A robot lifts rows of food trays on a fork of 24 parallel prongs, which slip through 22 mm gaps in a slatted table; this part is one prong. It sits in a 16.1 mm hole right through a beam 60 mm deep, where a set screw presses on it from above. Measured from the beam's rear face, a pusher starts with its front at 92 mm and ends at 452 mm, and by then the trays, up to 320 mm deep, must be off the prong. The row loads the fork with 850 N, jolts included, and a press holds it down with up to 1,500 N more, centred 345 mm from that rear face; reckon three times an even share of both on one prong. Operators sometimes drive the fork into things. 24,000 a year, ends to be closed by domed plugs 6 mm high, off which the trays may slide.

A prong must be stiff, light and hard to bend for good. The hole fixes 16 mm outside, which leaves 3 mm each side in the table's gap. I use tube with a 2 mm wall: its 2,200 mm⁴ keeps two thirds of a solid bar's stiffness at under half the weight.

An even share of the row is 35 N, and the tip then sags about 0.5 mm; the press's 63 N adds 1.6 mm. Three times both, 192 and 285 mm out from the beam, gives 20 + 53 = 73 Nm, or about 270 MPa, which mild steel would not bear.

Collisions also call for a strong steel. Quenched and tempered 42CrMo4, taken at 650 MPa, stands about 460 N at the tip before it stays bent. Mild steel would give way at about 165 N.

The length is 450 mm, so that the pusher's face ends 2 mm past the tube. In front of the pusher it still offers 358 mm for a 320 mm row. At 24,000 a year the part stays a plain sawn length, bought hardened and then blackened, with no drilling or thread, so a bent one is quickly replaced.

The model, in FreeCAD:

```python
"""Tine."""

import FreeCAD as App
import Part
from FreeCAD import Vector

TINE_D = 16
TINE_WALL = 2
TINE_LENGTH = 450

outer = Part.makeCylinder(TINE_D / 2, TINE_LENGTH)
bore = Part.makeCylinder(TINE_D / 2 - TINE_WALL, TINE_LENGTH)

result = outer.cut(bore)
Part.show(result)
```
